At the last cell of a starter battery, five negative plates must be joined and their current brought up through the lid into the terminal. Design the piece that does both.

Take heights from its underside, 10.2 mm above the plates.
- Lugs: five, 10 mm wide and 1.5 mm thick, at a pitch of 5.6 mm, reaching 3 mm up.
- Cell: 26.1 mm between walls along the row of lugs, centred on the middle lug.
- Terminal bushing, on the same centre: its flared mouth starts at 10 mm. The bore is 8.6 mm at 12 mm and narrows to 7.9 mm at 25 mm. Above that an open cup widens to 8.6 mm at 29 mm. The joint there is made by flame and must seal the bore.

The lid, with its bushing, comes straight down over this piece. Current: 310 A for 30 seconds. One per battery, 200,000 a year.

The lid has to find the post blind, so the post tapers: 8.2 mm at its root and 7.6 at 29 mm. It has about 0.3 mm a side low in the bore and 0.1 mm just under the cup, where a wider gap would let the melt run down.

Strap and post are cast in one round the lugs, in the lugs' own alloy, so there is no joint between them. The strap is 25.6 x 14 x 5 mm, which encloses all five lugs and still clears the cell walls by about 0.25 mm. A 0.8 mm fillet eases the corner at the post's root.

The tip is melted down into the cup and fills it flush at 29 mm. The model shows the post in that state, and its 8.6 mm head would not pass the 7.9 mm bore. So the mould leaves the head out: the post is cast as a plain taper up to 29 mm, with 0.7 mm more on top that narrows from 7.6 to 7.2 mm. That stock holds the 30 mm³ of metal that the cup needs. The burn touches the terminal over about 104 mm², or 3 A/mm². The tightest section is the post just below it, 7.7 mm across: 310 / 46.6 = 6.7 A/mm². That is fine for half a minute, not for steady load.

The model, in FreeCAD:

```python
"""Negative post, as burned into the terminal; the casting has a plain tapered tip, 0.7 mm taller."""

import FreeCAD as App
import Part
from FreeCAD import Vector
from math import radians, tan

LEDGE_Z = 138.5
PLAY = 0.2
DRAFT = 0.5
FLOOR = 2.5
POSITIVE_T = 1.8
NEGATIVE_T = 1.3
POSITIVES = 4
LUG_W = 10
LUG_GRIP = 3
MAT_T = 1.45
MAT_SQUEEZED = 1.05  # by 28%, over the whole height of the plates
FAN = 2 * DRAFT / (2 * POSITIVES + 1)
PLATE_PITCH = POSITIVE_T + NEGATIVE_T + 2 * MAT_SQUEEZED
FOLD_Z = FLOOR + 2 * MAT_T
PLATE_Z = FOLD_Z + POSITIVE_T / 2
NEGATIVE_X = [(i - POSITIVES / 2) * PLATE_PITCH for i in range(POSITIVES + 1)]
STRAP_Z, STRAP_END, STRAP_W, STRAP_T, CAST_DRAFT = 118.5, 12.8, 14, 5, 1.5
POST_D = 8.2
POST_TIP = 7.6
LUG_TOP = STRAP_Z + LUG_GRIP - PLATE_Z
BUSH_TOP = 9
CUP_D = 8.6
CUP_H = 4
POST_H = LEDGE_Z + BUSH_TOP - STRAP_Z - STRAP_T  # burned down flush with the cup
THROAT_D = POST_TIP + (POST_D - POST_TIP) * CUP_H / POST_H + PLAY  # the bore under the cup


def standing(x):
    """The foot of the plate x off its cell's middle: the stack fans out with the cell's draft"""
    return App.Placement(Vector(x, 0, PLATE_Z), App.Rotation(Vector(0, 1, 0), FAN * 2 * x / PLATE_PITCH))


def plate_room(thickness, width):
    """The wedge between the two faces of a plate, standing on its foot"""
    foot = thickness / 2
    top = foot + LUG_TOP * tan(radians(FAN / 2))
    y = -width / 2
    profile = Part.makePolygon([
        Vector(-foot, y, 0),
        Vector(-top, y, LUG_TOP),
        Vector(top, y, LUG_TOP),
        Vector(foot, y, 0),
        Vector(-foot, y, 0),
    ])
    return Part.Face(profile).extrude(Vector(0, width, 0))


def rounded_rectangle(length, width, radius, z):
    """Outline centred on the z axis"""
    x, y = length / 2, width / 2
    cx, cy = x - radius, y - radius
    up = Vector(0, 0, 1)
    return Part.Wire([
        Part.makeCircle(radius, Vector(cx, cy, z), up, 0, 90),
        Part.makeLine(Vector(cx, y, z), Vector(-cx, y, z)),
        Part.makeCircle(radius, Vector(-cx, cy, z), up, 90, 180),
        Part.makeLine(Vector(-x, cy, z), Vector(-x, -cy, z)),
        Part.makeCircle(radius, Vector(-cx, -cy, z), up, 180, 270),
        Part.makeLine(Vector(-cx, -y, z), Vector(cx, -y, z)),
        Part.makeCircle(radius, Vector(cx, -cy, z), up, 270, 360),
        Part.makeLine(Vector(x, -cy, z), Vector(x, cy, z)),
    ])


def post_strap():
    """Strap of an end cell, with the post that rises through the bushing; its tip melts into the cup"""
    inset = STRAP_T * tan(radians(CAST_DRAFT))
    bottom = rounded_rectangle(2 * STRAP_END, STRAP_W, 1.5, 0)
    top = rounded_rectangle(2 * (STRAP_END - inset), STRAP_W - 2 * inset, 1.5 - inset, STRAP_T)
    strap = Part.makeLoft([bottom, top], True, True)
    post = Part.makeCone(POST_D / 2, POST_TIP / 2, POST_H, Vector(0, 0, STRAP_T))
    cup = Part.makeCone(THROAT_D / 2, CUP_D / 2, CUP_H, Vector(0, 0, STRAP_T + POST_H - CUP_H))
    strap = strap.fuse(post.fuse(cup)).removeSplitter()
    edges = [e for e in strap.Edges if abs(e.CenterOfMass.z - STRAP_T) < PLAY]
    return strap.makeFillet(0.8, edges)


casting = post_strap()
plates = NEGATIVE_X
thickness = NEGATIVE_T

lug = plate_room(thickness, LUG_W)
to_strap = App.Placement(Vector(0, 0, -STRAP_Z), App.Rotation())
strap = casting.cut([lug.transformed((to_strap * standing(x)).toMatrix()) for x in plates])

result = strap
Part.show(result)
```
